This part hangs a battery under a small quadcopter and anchors the two end caps that hold its cover. Datum: centre of the frame plate's top face, nose +y, z up.

- Plate underside: z = -1.5; within x = ±4 the plate ends at y = 23.4 and y = -14, and a hole in its middle, 9 mm across and 14 long, is free for the heads of the battery's pad. M2 screws at (±19, 0); other screw heads, 3.5 mm across and 1.3 high, at (±10, ±10).
- Battery: 46 x 16.5 x 12 mm, 17 g, lengthways, centred at y = 0.7, top at z = -4.1. It lies on a 12 x 24 x 1.5 mm rubber pad, whose two 3 mm necks at (0, ±4) are 1.1 mm long under 4 mm heads.
- An elastic cord, 1.1 mm thick, passes under the battery at y = ±3.6 and needs an anchor on each side. It presses with about 7 N.
- A power connector fills x = -8.3 to -12.3 below z = -8.3.
- Caps slide on from y = 26.5 and y = -24.5. Hollow: 8.8 mm wide, 1.7 deep, floor z = -3.9, with 0.9 mm corners at 45 degrees. A window 4.6 mm wide starts at z = -2.4, its outer face 2.75 mm from the cap's mouth; the cover fills it above z = 0.6. Caps must come off by hand.

The battery must survive a 100 g stop. Yearly need: 5,000.

Caps that release by hand need springs, and polycarbonate can be both spring and tray in one moulding. Two 1.4 mm thick prongs at each end pass through the cap's window and catch 0.45 mm on either side. The 1.5 mm between them lets both be pinched clear. The barbs point sideways, so the mould opens straight up and down.

The tray is 1.5 mm thick, and 2.3 mm at the ends that carry the prongs. A 0.4 mm seat takes the pad and leaves the 1.1 mm that its necks need.

At 100 g the battery pushes with 17 N. Two lugs at each end, 2.4 mm wide, 1.4 thick and 2.7 tall, share it at about 29 MPa, half of the yield. A sharp root in polycarbonate could double that, to about the yield, so the root on the battery's side has a 0.4 mm radius, which keeps the peak near 40 MPa. The radius ends at the lug's sides, because the prongs' slits pass 0.15 mm from them. The lugs leave 0.5 mm of play. Walls at x = ±8.6 guide its sides and carry a 6 mm wide hook each for the cord; a window above each hook lets the mould form its upper face.

CAD program (FreeCAD, mm):

```python
"""Tray."""

import math

import FreeCAD as App
import Part
from FreeCAD import Vector

M2_CLEAR = 2.2
PLATE_T = 1.5
TRAY_BOLT_X = 19
DRAFT, ROOT_R, RIM_R = 0.7, 0.4, 0.25  # degrees; radii of inside corners and of the lugs' free ends
NOSE_Y, TAIL_Y = 26.3, -24.3  # where canopy and tray end; the caps begin SEAM further on
SEAM = 0.2
WING_X = 14.5
CANOPY_PLAN = [(1.65, TAIL_Y), (1.85, -20.6, 12), (3.4, -16, 15), (6.5, -11.2, 12), (WING_X, -2.8, 0.8), (WING_X, 2.8, 0.8), (3.55, 13.8, 8),
               (3.55, 21.6, 2.5), (7.6, 23.6, 0.5), (5.75, NOSE_Y)]
FOOT_W = 11.7
TAILPLANE = [(11.95, -22.5, 0.3), (11.95, -19.2), (11.2, -18.3), (4, -16.5)]
CAP_L, CAP_BOTTOM, CAP_FLOOR, CAP_DEEP, CAP_ROOM_W = 3.5, -5, -3.9, 1.7, 8.8
CAP_PLAY = 0.1
CAP_ROUND = 0.25
CAP_VEE, CAP_SQUEEZE = 0.9, 0.2  # the hollow's slanted corners centre canopy and tray, and spring them together on the plate
PANEL_DEEP = 0.75
LATCH_WINDOW_W = 4.6
PRONG_Z = (-2.2, 0.3)  # two prongs fill the lower half of the cap's window, and are pinched together to free the cap
PRONG_GAP, PRONG_T, PRONG_ROOT, PRONG_RISE, BARB = 1.5, 1.4, -4.1, -2.2, 0.45
LATCH_SLIT = 1
TONGUE_W = CAP_ROOM_W - 2 * CAP_PLAY
TONGUE_L = CAP_DEEP - CAP_ROUND
TRAY_T = 1.5
TRAY_TOP, TRAY_UNDER = -PLATE_T, -PLATE_T - TRAY_T
EAR = [(14.8, 7.5, 1), (22.3, 2.7, 0.5)]
SPINE_X, SPINE_Y, NECK_X, NECK_Y = 7.6, 15, 6, 19.5
TRAY_END_L, TRAY_END_Z = 7, CAP_FLOOR + CAP_PLAY  # the thicker ends, which carry the prongs
STOP_X, STOP_T, STOP_Z, STOP_GAP = (3.3, 5.7), 1.4, -6.5, 0.5  # two lugs at each end stop the pack before it reaches a cap
WALL_X, WALL_T, WALL_Z, GUSSET_X, GUSSET_T = 8.6, 1.3, -7, 13.1, 1.2
HOOK_X, HOOK_W, HOOK_T, HOOK_LIP = 12.1, 6, 1.2, 0.6
EAR_WINDOW_X, EAR_WINDOW_W = 15.4, 6.6
EAR_RIM_W, EAR_RIM_H = 0.6, 0.3  # a low bead, over which a socket reaches the nut
PAD, PAD_R, PAD_SEAT, PAD_PLAY = (12, 24, 1.5), 2, 0.4, 0.3  # the pad lies in a shallow seat
BUTTON_PITCH = 8
BUTTON_NECK = 3
PACK_L = 46
PACK_Y = 0.7


def border(corners, plane):
    """The edges on a plane, through corners (x, y) or (x, y, radius)."""
    points = [plane.multVec(Vector(c[0], c[1], 0)) for c in corners]
    count = len(corners)
    turns = []
    for i, corner in enumerate(corners):
        point = points[i]
        if len(corner) == 2:
            turns.append([point])
            continue
        radius = corner[2]
        before = (points[i - 1] - point).normalize()
        after = (points[(i + 1) % count] - point).normalize()
        half = before.getAngle(after) / 2
        run = radius / math.tan(half)
        middle = point + (before + after).normalize() * (radius / math.sin(half) - radius)
        turns.append([point + before * run, middle, point + after * run])
    edges = []
    for i, turn in enumerate(turns):
        if len(turn) == 3:
            edges.append(Part.Arc(*turn).toShape())
        edges.append(Part.LineSegment(turn[-1], turns[(i + 1) % count][0]).toShape())
    return edges


def outline(corners, plane):
    """A face on a plane, through corners (x, y) or (x, y, radius)."""
    return Part.Face(Part.Wire(border(corners, plane)))


def inset(corners, amount):
    """Counterclockwise corners, with every side moved inward; a radius that is used up leaves a sharp corner."""
    moved = []
    for i, (x, y, *radius) in enumerate(corners):
        x0, y0 = corners[i - 1][:2]
        x1, y1 = corners[(i + 1) % len(corners)][:2]
        a = Vector(x - x0, y - y0, 0).normalize()
        b = Vector(x1 - x, y1 - y, 0).normalize()
        k = amount / (1 + a.dot(b))
        moved.append((x - k * (a.y + b.y), y + k * (a.x + b.x), *[r - amount for r in radius if r > amount]))
    return moved


def both_sides(half):
    return [*half, *[(-x, *rest) for x, *rest in reversed(half)]]


def both_ends(half):
    return [*[(x, -y, *rest) for x, y, *rest in reversed(half)], *half]


def level(z):
    return App.Placement(Vector(0, 0, z), App.Rotation())


def across(y):
    """A plane at y whose profile has x to the right and z up."""
    return App.Placement(Vector(0, y, 0), App.Rotation(Vector(1, 0, 0), 90))


def along(x):
    """A plane at x whose profile has y to the right and z up."""
    return App.Placement(Vector(x, 0, 0), App.Rotation(Vector(1, 1, 1), 120))


def drafted(corners, z, depth, taper=DRAFT):
    """A solid from z down, which narrows by the taper, with flat sides and conical corners."""
    start = border(corners, level(z))
    end = border(inset(corners, depth * math.tan(math.radians(taper))), level(z - depth))
    faces = [Part.Face(Part.Wire(start)), Part.Face(Part.Wire(end))]
    for a, b in zip(start, end):
        a0, a1 = [v.Point for v in a.Vertexes]
        b0, b1 = [v.Point for v in b.Vertexes]
        if isinstance(a.Curve, Part.Circle):
            angle = math.degrees(a.LastParameter - a.FirstParameter)
            faces.append(Part.makeLine(a0, b0).revolve(a.Curve.Center, a.Curve.Axis, angle))
        else:
            faces.append(Part.Face(Part.makePolygon([a0, a1, b1, b0, a0])))
    return Part.makeSolid(Part.Shell(faces))


NOSE_SEAM = App.Placement(Vector(0, NOSE_Y + SEAM, 0), App.Rotation())
TAIL_SEAM = App.Placement(Vector(0, TAIL_Y - SEAM, 0), App.Rotation(Vector(0, 0, 1), 180))


def prong():
    inner, outer, tip = PRONG_GAP / 2, PRONG_GAP / 2 + PRONG_T, LATCH_WINDOW_W / 2 + BARB
    catch, end, (low, high) = CAP_L - PANEL_DEEP + CAP_PLAY / 2, CAP_L - CAP_PLAY / 2, PRONG_Z
    plan = [(inner, PRONG_ROOT), (outer, PRONG_ROOT), (outer, catch), (tip, catch), (tip, catch + 0.25), (tip - 0.4, end), (inner, end)]
    side = [(PRONG_ROOT, TRAY_TOP), (PRONG_ROOT, TRAY_END_Z), (TONGUE_L, TRAY_END_Z, 0.5), (TONGUE_L, low, 0.2), (end, low), (end, high),
            (PRONG_RISE + high - TRAY_TOP, high, 1), (PRONG_RISE, TRAY_TOP)]
    arm = outline(plan, level(TRAY_END_Z)).extrude(Vector(0, 0, high - TRAY_END_Z))
    return arm.common(outline(side, along(0)).extrude(Vector(TONGUE_W, 0, 0)))


def latch_room():
    """Frees two prongs from the tray, by slits with round ends, and slants the tongues beside them for the cap's corners."""
    half, vee = TONGUE_W / 2, CAP_VEE - 2 * CAP_PLAY - CAP_SQUEEZE
    inner, outer = PRONG_GAP / 2, PRONG_GAP / 2 + PRONG_T
    wide = outer + LATCH_SLIT

    def at(x, y):
        return Vector(x, y, TRAY_TOP)

    slit_x, slit_y = (outer + wide) / 2, PRONG_ROOT - LATCH_SLIT / 2
    plan = [
        Part.Arc(at(-wide, PRONG_ROOT), at(-slit_x, slit_y), at(-outer, PRONG_ROOT)),
        Part.LineSegment(at(-outer, PRONG_ROOT), at(-inner, PRONG_ROOT)),
        Part.Arc(at(-inner, PRONG_ROOT), at(0, PRONG_ROOT - inner), at(inner, PRONG_ROOT)),
        Part.LineSegment(at(inner, PRONG_ROOT), at(outer, PRONG_ROOT)),
        Part.Arc(at(outer, PRONG_ROOT), at(slit_x, slit_y), at(wide, PRONG_ROOT)),
        Part.LineSegment(at(wide, PRONG_ROOT), at(wide, CAP_L)),
        Part.LineSegment(at(wide, CAP_L), at(-wide, CAP_L)),
        Part.LineSegment(at(-wide, CAP_L), at(-wide, PRONG_ROOT)),
    ]
    room = Part.Face(Part.Wire([line.toShape() for line in plan])).extrude(Vector(0, 0, CAP_BOTTOM - TRAY_TOP))
    slant = outline([(half - vee, TRAY_END_Z), (half, TRAY_END_Z), (half, TRAY_END_Z + vee)], across(CAP_L))
    slant = slant.extrude(Vector(0, -CAP_L - SEAM, 0))
    return [room, slant, slant.mirror(Vector(0, 0, 0), Vector(1, 0, 0))]


def pack_stops():
    width = STOP_X[1] - STOP_X[0]
    lug = drafted(both_sides(both_ends([(width / 2, STOP_T / 2, 0.4)])), TRAY_END_Z, TRAY_END_Z - STOP_Z, 2 * DRAFT)
    lug = lug.makeFillet(RIM_R, [e for e in lug.Edges if e.CenterOfMass.z < STOP_Z + 0.01])  # no sharp edge meets the pouch
    # the roots are round on the pack's side, which its push stretches; the prongs' slits leave no room for a radius all round
    face, low = PACK_L / 2 + STOP_GAP + 0.02, TRAY_END_Z - 1.2 * ROOT_R  # just inside the lugs' drafted faces
    root = [(face - 2 * ROOT_R, TRAY_END_Z), (face, TRAY_END_Z, ROOT_R), (face, low), (face + STOP_T / 2, low),
            (face + STOP_T / 2, TRAY_END_Z + ROOT_R), (face - 2 * ROOT_R, TRAY_END_Z + ROOT_R)]
    root_w = width - 0.1
    stops = []
    for end in (1, -1):
        section = [(PACK_Y + end * y, *rest) for y, *rest in root]
        for k in (1, -1):
            x = k * sum(STOP_X) / 2
            stop = lug.translated(Vector(x, PACK_Y + end * (PACK_L / 2 + STOP_GAP + STOP_T / 2), 0))
            stops.append(stop.fuse(outline(section, along(x - root_w / 2)).extrude(Vector(root_w, 0, 0))))
    return stops


def ear_window():
    """The window over a hook, through which the mould reaches it."""
    inner = WALL_X + WALL_T - 0.2
    return drafted(both_ends([(EAR_WINDOW_X, EAR_WINDOW_W / 2, 1), (inner, EAR_WINDOW_W / 2)]), TRAY_TOP, TRAY_TOP - WALL_Z - HOOK_T)


def tray_side():
    """An ear with its rim, wall, gussets and hook."""
    half = EAR[0][1]
    # the outer part, with the wall's inner half and the gussets
    start = WALL_X + 0.3
    side = outline(both_ends([*reversed(EAR), (start, half)]), level(TRAY_UNDER)).extrude(Vector(0, 0, TRAY_T))
    wall = both_ends([(WALL_X + WALL_T, half - GUSSET_T), (GUSSET_X, half - GUSSET_T), (GUSSET_X, half), (start, half)])
    side = side.fuse(drafted(wall, TRAY_UNDER, TRAY_UNDER - WALL_Z)).removeSplitter()
    roots = []
    for e in side.Edges:
        c = e.CenterOfMass
        if abs(c.z - TRAY_UNDER) < 0.01 and abs(c.y) < half - GUSSET_T + 0.2 and WALL_X + WALL_T - 0.1 < c.x < GUSSET_X - 0.5:
            roots.append(e)
    side = side.makeFillet(ROOT_R, roots)
    slope = outline([(GUSSET_X + 0.1, TRAY_UNDER - 0.3), (GUSSET_X + 0.1, WALL_Z), (WALL_X + WALL_T + 0.5, WALL_Z)], across(half))
    side = side.cut(slope.extrude(Vector(0, -2 * half, 0)))
    # the part toward the spine, with the wall's other half and its round root
    lean, end = (TRAY_UNDER - WALL_Z) * math.tan(math.radians(DRAFT)), WALL_X + 0.8
    section = outline([(0, TRAY_TOP), (0, TRAY_UNDER), (WALL_X, TRAY_UNDER, ROOT_R), (WALL_X + lean, WALL_Z), (end, WALL_Z), (end, TRAY_TOP)],
                      across(half + 1))
    ends = outline(both_sides([(half - lean, WALL_Z), (half, TRAY_UNDER), (half, TRAY_TOP)]), along(-1))
    inside = section.extrude(Vector(0, -2 * half - 2, 0)).common(ends.extrude(Vector(end + 2, 0, 0)))
    side = side.fuse(inside).removeSplitter()
    rim = drafted(both_ends([*reversed(EAR), (WALL_X + WALL_T / 2, half)]), TRAY_UNDER, EAR_RIM_H)
    rim = rim.cut(drafted(inset(both_ends([*reversed(EAR), (0, half)]), EAR_RIM_W), TRAY_UNDER, EAR_RIM_H, -DRAFT))
    side = side.fuse(rim).removeSplitter()
    side = side.cut(ear_window())
    top = WALL_Z + HOOK_T
    hook = outline([(WALL_X + 0.5, WALL_Z), (HOOK_X, WALL_Z, 0.5), (HOOK_X, top + HOOK_LIP), (HOOK_X - 0.8, top + HOOK_LIP),
                    (HOOK_X - 1.1, top), (WALL_X + 0.5, top)], across(HOOK_W / 2))
    side = side.fuse(hook.extrude(Vector(0, -HOOK_W, 0))).removeSplitter()
    return side.cut(Part.makeCylinder(M2_CLEAR / 2, 10, Vector(TRAY_BOLT_X, 0, TRAY_UNDER - 5)))


(shoulder_x, shoulder_y, _), (nose_x, _) = CANOPY_PLAN[-2:]
tongue_x, reach = TONGUE_W / 2, SEAM + TONGUE_L
nose = [(shoulder_x, shoulder_y), (nose_x, NOSE_Y), (tongue_x, NOSE_Y), (tongue_x, NOSE_Y + reach)]
tail = [(tongue_x, TAIL_Y - reach), (tongue_x, TAIL_Y), (FOOT_W / 2, TAIL_Y), (FOOT_W / 2, TAILPLANE[0][1])]
back, front = TAIL_Y + TRAY_END_L, NOSE_Y - TRAY_END_L
spine = [(SPINE_X, -SPINE_Y, 3), (SPINE_X, SPINE_Y, 3), (NECK_X, NECK_Y, 3), (NECK_X, shoulder_y - 1.3, 1)]
tray = outline(both_sides([*tail, *spine, *nose]), level(TRAY_TOP)).extrude(Vector(0, 0, TRAY_END_Z - TRAY_TOP))
middle = outline([(back, TRAY_END_Z), (back + TRAY_T, TRAY_UNDER), (front - TRAY_T, TRAY_UNDER), (front, TRAY_END_Z)], along(-2 * SPINE_X))
tray = tray.cut(middle.extrude(Vector(4 * SPINE_X, 0, 0)))

ear_side = tray_side()
for angle in (0, 180):
    tray = tray.fuse(ear_side.rotated(Vector(0, 0, 0), Vector(0, 0, 1), angle)).removeSplitter()

arm = prong()
arms = [arm, arm.mirror(Vector(0, 0, 0), Vector(1, 0, 0))]
for seam in (NOSE_SEAM, TAIL_SEAM):
    for room in latch_room():
        tray = tray.cut(room.transformed(seam.toMatrix()))
    for a in arms:
        tray = tray.fuse(a.transformed(seam.toMatrix()))
    tray = tray.removeSplitter()
for stop in pack_stops():
    tray = tray.fuse(stop)
tray = tray.removeSplitter()

seat = both_sides(both_ends([(PAD[0] / 2 + PAD_PLAY, PAD[1] / 2 + PAD_PLAY, PAD_R + PAD_PLAY)]))
tray = tray.cut(outline(seat, level(TRAY_UNDER)).extrude(Vector(0, 0, PAD_SEAT)))
for y in (-BUTTON_PITCH / 2, BUTTON_PITCH / 2):
    tray = tray.cut(Part.makeCylinder(BUTTON_NECK / 2, 10, Vector(0, y, TRAY_UNDER - 5)))

result = tray.removeSplitter()
Part.show(result)
```
